Each rear wheel of a 111 kg range robot runs free on its own short axle, fixed to a 3 mm steel side wall with a 12.5 mm hole. Taking the wall's outer face as datum, the wheel's bearing set begins 10 mm out and ends 60 mm out. Its bore is 15 mm, and its inner sleeve is 20 mm in outside diameter. The outer bearing rings, 35 mm across, lie 0.8 mm behind the sleeve's end and must turn freely.

Worst case, one wheel carries half the robot, 545 N, at the middle of the bearing set. Inside the wall there is room for a nut and washer. A wheel must come off from outside without disturbing the axle. The floor is dry, with dust and brass on it. Plan for 300 pieces a year.

One turned piece of C45 joins three jobs: a stud through the wall, a collar against it and a journal for the wheel.

The collar is 30 mm in diameter and 10 mm thick. It sets the wheel's distance and spreads the load on the thin wall. The M12 stud is 23 mm long, enough for wall, 2.5 mm washer and lock nut. Its first 4.5 mm are plain, so they fill the wall and centre the washer, and a relief of 9.4 mm ends the thread.

The journal is 14.96 mm in diameter and 49.5 mm long. That is 0.5 mm shorter than the bearing sleeve, so an M8 screw and washer in its end clamp the sleeve and not the axle. The wheel then comes off with one screw.

At the journal's root the stress is 545 x 25 / 329 = 41 MPa. Tilting at the wall, at worst over a flat of the collar, pulls the stud with 545 x 35 / 13.5 = 1.4 kN. Black oxide leaves the fit as turned.

The insert of an M12 lock nut drags the stud round with up to 16 N m, and an axle that is round all over would turn with it. So the collar has two milled flats, 27 mm apart, and a spanner holds it from outside before the wheel goes on. The flats take 1.5 mm off each side and leave the collar wider than the 20 mm bearing sleeve.

CAD program (CadQuery, mm):

```python
"""Stub axle."""

import cadquery as cq

LEAD_IN = 0.5
RELIEF_D, RELIEF_W, STUD_PILOT = 9.4, 3, 4.5  # thread relief of the M12 studs, and their pilot for wall and washer
TUB_W = 380
TUB_X = TUB_W / 2
WHEEL_X = 200
END_TAP = 18
IDLER_L, IDLER_BORE, COLLAR_D, STUD_L = 50, 15, 30, 23
COLLAR_FLATS = 27  # across the collar, for the spanner that holds the axle while its lock nut is turned
STUB_STEPS = [(12, STUD_L), (COLLAR_D, WHEEL_X - TUB_X), (IDLER_BORE - 0.04, IDLER_L - 0.5)]


def tapped(body, d, places, depth):
    """Blind threads that go in against the z axis of their places, with the tap drill running on for three pitches."""
    pitch = {5: 0.8, 6: 1, 8: 1.25, 10: 1}[d]
    r, end = (d - pitch) / 2, depth + 3 * pitch
    tool = turned([(0, 0), (d / 2, 0), (d / 2, -depth), (r, -depth), (r, -end), (0, -end - 0.6 * r)])
    for place in places:
        body = body.cut(tool.translate(place))
    return body


def stepped(steps, start=0):
    """Outline (r, z) of a shaft of (diameter, length) steps, with a lead-in on every outer edge."""
    points, z = [], start
    for before, (d, length), after in zip([(0, 0)] + steps, steps, steps[1:] + [(0, 0)]):
        points += [(d / 2 - LEAD_IN, z), (d / 2, z + LEAD_IN)] if d > before[0] else [(d / 2, z)]
        z += length
        points += [(d / 2, z - LEAD_IN), (d / 2 - LEAD_IN, z)] if d > after[0] else [(d / 2, z)]
    return points


def turned(points):
    """The body that the outline (r, z) sweeps about z."""
    return cq.Workplane("XZ").polyline(points).close().revolve(360, (0, 0, 0), (0, 1, 0))


def stub_outline():
    """An M12 stud, its relief and the pilot that fills the wall and centres the washer; then, from z = 0, the collar and the journal."""
    relief = -STUD_PILOT - RELIEF_W
    stud = [(5, -STUD_L), (6, 1 - STUD_L), (6, relief), (RELIEF_D / 2, relief), (RELIEF_D / 2, -STUD_PILOT), (6, -STUD_PILOT)]
    points = stud + stepped(STUB_STEPS, -STUD_L)[2:]
    return points + [(0, points[-1][1]), (0, points[0][1])]


flats = (  # spanner flats
    cq.Workplane("XY")
    .pushPoints([(s * (COLLAR_FLATS + COLLAR_D) / 2, 0) for s in (-1, 1)])
    .box(COLLAR_D, COLLAR_D, COLLAR_D)
)
stub = turned(stub_outline()).cut(flats)
stub = tapped(stub, 8, [(0, 0, STUB_STEPS[1][1] + STUB_STEPS[2][1])], END_TAP)

result = stub
```
